- This plate closes the top of a lifting column, and a robot arm is bolted onto it.
- Measured from its centre, in mm. Above: the arm's flat Ø190 foot, with four M8 screws on a 170 circle at 45°, reaching 11 mm below the foot, and two 8 mm dowels at (±85, 0).
- Below: a 129 mm square tube with M8 screw channels at (±50.5, ±50.5), and a 36 mm square push tube centred at (-26, -26) with M5 threads ±13.5 from its own centre. Both can be screwed only from above.
- Accessories: M6 threads at (±86, ±86); a cable bracket on the -y edge with M5 threads at x = -90, -45 and 0.
- Carries 1,500 N down and 330 N m of tilt.
- Fits within 250 × 250 mm. 1,500 a year, used indoors.

Everything below is screwed from above, and the foot must still lie flat, so all eight of those screws are countersunk. The plate is 200 mm square, which leaves 5 mm all round the foot, and is milled from 6061-T6.

It is 12 mm thick so that the M8 screws get their full 11 mm of thread without standing out below. Tilt over a corner loads one of them with 330 / 0.170 = 1.9 kN.

Some heads come close. The tube's M8 countersinks pass the foot's threads with 0.6 mm between them at the surface, widening to 5 mm where the cone ends. The first turns of a thread carry the most, and they lie just there. I accept that, because the 8 mm of thread below the top 3 mm would hold alone: 135 mm² in shear × 160 MPa = 21.6 kN, against the 17 kN or so to which an M8 screw of class 8.8 is tightened.

The dowel holes go right through. The edge threads are 7 mm deep, so that the outermost drilling stops 2 mm short of the corner's M6 hole.

CAD program (build123d, mm):

```python
"""Robot plate."""

from types import SimpleNamespace
from build123d import *

PITCH = {3: 0.5, 4: 0.7, 5: 0.8, 6: 1, 8: 1.25, 10: 1.5}
CORE = {3: 2.5, 4: 3.3, 5: 4.2, 6: 5, 8: 6.8, 10: 8.5}
CLEAR = {3: 3.4, 4: 4.5, 5: 5.5, 6: 6.6, 8: 9, 10: 11}
SUNK_HEAD = 2.24  # ISO 10642 head over thread
FOOT_BOLTS_R = 85
DOWEL = 8
INNER = SimpleNamespace(half=64.5, bevel=15, long=602, channel=50.5, screw=8, corner=64, pads=None, wall=4)
PLATE_CORNER = 4
ROBOT_PLATE, ROBOT_PLATE_HOLES, EDGE_HOLES, EDGE_THREAD = (200, 200, 12), 86, (-90, -45, 0), 7
SPINDLE_AT = 26
NUT_SCREWS = 27
DOWN = (Align.CENTER, Align.CENTER, Align.MAX)


def square_of(x, y=None, about=(0, 0)):
    return [(about[0] + i * x, about[1] + k * (y or x)) for i, k in ((1, 1), (-1, 1), (-1, -1), (1, -1))]


def tapped(d, deep):
    """A blind thread, drilled three pitches deeper, at each current location."""
    Cylinder(d / 2, deep, align=DOWN, mode=Mode.SUBTRACT)
    Cylinder(CORE[d] / 2, deep + 3 * PITCH[d], align=DOWN, mode=Mode.SUBTRACT)


def countersunk(d, deep):
    Cylinder(CLEAR[d] / 2, deep, align=DOWN, mode=Mode.SUBTRACT)
    Cone(0, SUNK_HEAD * d / 2, SUNK_HEAD * d / 2, align=DOWN, mode=Mode.SUBTRACT)


def edge_holes():
    return [Pos(x, -ROBOT_PLATE[1] / 2, ROBOT_PLATE[2] / 2) * Rot(90, 0, 0) for x in EDGE_HOLES]


long, wide, thick = ROBOT_PLATE
with BuildPart() as plate:
    with BuildSketch():
        RectangleRounded(long, wide, PLATE_CORNER / 2)
    extrude(amount=thick)
    with PolarLocations(FOOT_BOLTS_R, 4, 45):
        Hole(4)
    with PolarLocations(FOOT_BOLTS_R, 2):
        Hole(DOWEL / 2)
    with Locations(square_of(ROBOT_PLATE_HOLES)):
        Hole(3)
    with Locations([(x, y, thick) for x, y in square_of(INNER.channel)]):
        countersunk(INNER.screw, thick)
    with Locations([(x, y, thick) for x, y in square_of(NUT_SCREWS / 2, about=(-SPINDLE_AT, -SPINDLE_AT))]):
        countersunk(5, thick)
    with Locations(edge_holes()):  # for the arm cable's bracket
        tapped(5, EDGE_THREAD)

result = plate.part
```
